This gear turns a servo drive through 90° at 1:1, at 3,000 rpm and up to 10.6 Nm in both directions, in a greased, closed case. Its mate has 18 teeth of module 2 at 20° with a 35° left-hand spiral, on an axis that crosses this one at the datum point. The hub it sits on is 12.02 mm in diameter from 14.5 to 23.5 mm, with a 4 x 4 x 8 mm key standing 1.5 mm above a 12 mm circle; a bearing's inner ring of 20 mm bore starts at 23 mm, a 16 mm cap clamps the gear from the front at 12.5 mm, and the gear must draw out through a 39 mm ring. Plan for 1,500 a year.

The teeth copy the mate's with the opposite hand of spiral, 0.04 mm of backlash between them, and flanks that fall away 0.008 mm at toe and heel so that contact stays off the ends. With no bevel generator in the shop, they are cut on a five-axis mill, which is slow. Both tooth ends are open, so the cutter runs out freely.

The steel is 31CrMoV9, cut in the tempered state and then nitrided. Without a quench the flanks keep their form; only bore and faces are ground.

The bore is 12 mm, a 0.02 mm press on the hub, and the key backs it up. Over the keyway, whose corners are rounded to 0.5 mm, 2.6 mm of rim is left at the toe. A 25 mm collar behind the teeth bears on the bearing's inner ring. The outside is trimmed to 38 mm to pass the ring.

The model, in build123d:

```python
"""Driving bevel gear."""

from math import acos, asin, atan, cos, degrees, log, pi, radians, sin, tan
from build123d import *

EDGE = 0.5
PRESSURE_ANGLE = 20
BEVEL_MODULE, BEVEL_TEETH, SPIRAL_ANGLE, BEVEL_BACKLASH = 2, 18, 35, 0.04
CROWN = 0.008  # each flank falls away so far at toe and heel
BEVEL_R = BEVEL_MODULE * BEVEL_TEETH / 2
PITCH_CONE = radians(45)
CONE_L = BEVEL_R / sin(PITCH_CONE)
TIP_CONE = PITCH_CONE + atan(0.9 * BEVEL_MODULE / CONE_L)
ROOT_CONE = PITCH_CONE - atan(1.1 * BEVEL_MODULE / CONE_L)
BEVEL_OD, BEVEL_BORE = 38, 12
BEVEL_FRONT, BEVEL_HEEL, BEVEL_BACK = 12.5, 20.5, 23
BEVEL_FACE = CONE_L - BEVEL_FRONT / cos(PITCH_CONE)
HUB_COLLAR_D = 25
NOTCH_FILLET = 0.5  # in each bevel's keyway and at its collar
KEY_W = 4
KEY_IN_HUB = 1.8
CUT = Mode.SUBTRACT
UP = (Align.CENTER, Align.CENTER, Align.MIN)


def rod(d, z0, z1, mode=Mode.ADD):
    """A cylinder on the z axis, between two heights."""
    with Locations((0, 0, min(z0, z1))):
        Cylinder(d / 2, abs(z1 - z0), align=UP, mode=mode)


def rims(piece, *places):
    """The round edges about the z axis at each (diameter, height)."""
    return [e for e in piece.edges().filter_by(GeomType.CIRCLE) for d, z in places if abs(2 * e.radius - d) < 1e-3 and (e.arc_center - (0, 0, z)).length < 1e-3]


def polar(r, angle):
    return r * cos(radians(angle)), r * sin(radians(angle))


BEVEL_BLANK = [(BEVEL_FRONT * tan(TIP_CONE), BEVEL_FRONT), (BEVEL_OD / 2, BEVEL_OD / 2 / tan(TIP_CONE)), (BEVEL_OD / 2, 2 * BEVEL_R - BEVEL_OD / 2),
               (2 * BEVEL_R - BEVEL_HEEL, BEVEL_HEEL)]


def bevel_gap(z, hand):
    """The gap between two teeth at height z: spherical involutes, crowned, and wound along a logarithmic spiral."""
    base = asin(sin(PITCH_CONE) * cos(atan(tan(radians(PRESSURE_ANGLE)) / cos(radians(SPIRAL_ANGLE)))))
    involute = lambda cone: acos(cos(cone) / cos(base)) / sin(base) - acos(tan(base) / tan(cone)) if cone > base else 0
    crown = lambda cone: CROWN * (2 * (CONE_L - z / cos(cone)) / BEVEL_FACE - 1) ** 2 / (z * tan(cone))
    half = lambda cone: pi / 2 / BEVEL_TEETH + BEVEL_BACKLASH / 4 / BEVEL_R + crown(cone) + involute(cone) - involute(PITCH_CONE)
    twist = lambda cone: hand * tan(radians(SPIRAL_ANGLE)) / sin(PITCH_CONE) * log(z / cos(cone) / CONE_L)
    cones = [ROOT_CONE + (TIP_CONE - ROOT_CONE) * k / 6 for k in range(8)]
    left, right = ([polar(z * tan(c), degrees(twist(c) + side * half(c))) for c in cones] for side in (1, -1))
    with BuildSketch(Plane.XY.offset(z), mode=Mode.PRIVATE) as gap:
        with BuildLine():
            Spline(*right)
            Line(right[-1], left[-1])
            Spline(*reversed(left))
            Line(left[0], right[0])
        make_face()
    return gap.sketch


hand = 1
collar = HUB_COLLAR_D

gap = loft([bevel_gap(BEVEL_FRONT - 0.5 + (BEVEL_HEEL - BEVEL_FRONT) * k / 5, hand) for k in range(6)])
with BuildPart() as gear:
    with BuildSketch(Plane.XZ):
        Polygon((BEVEL_BORE / 2, BEVEL_FRONT), *BEVEL_BLANK, (BEVEL_BORE / 2, BEVEL_HEEL), align=None)
    revolve(axis=Axis.Z)
    rod(collar, BEVEL_HEEL, BEVEL_BACK)
    Hole(BEVEL_BORE / 2)
    chamfer(rims(gear, (BEVEL_BORE, BEVEL_BACK)), EDGE)
    fillet(rims(gear, (collar, BEVEL_HEEL)), NOTCH_FILLET)
    with BuildSketch():
        RectangleRounded(BEVEL_BORE / 2 + KEY_IN_HUB, KEY_W, NOTCH_FILLET, align=(Align.MIN, Align.CENTER))
    extrude(amount=BEVEL_BACK, mode=CUT)
    with PolarLocations(0, BEVEL_TEETH):
        add(gap, mode=CUT)

result = gear.part
```
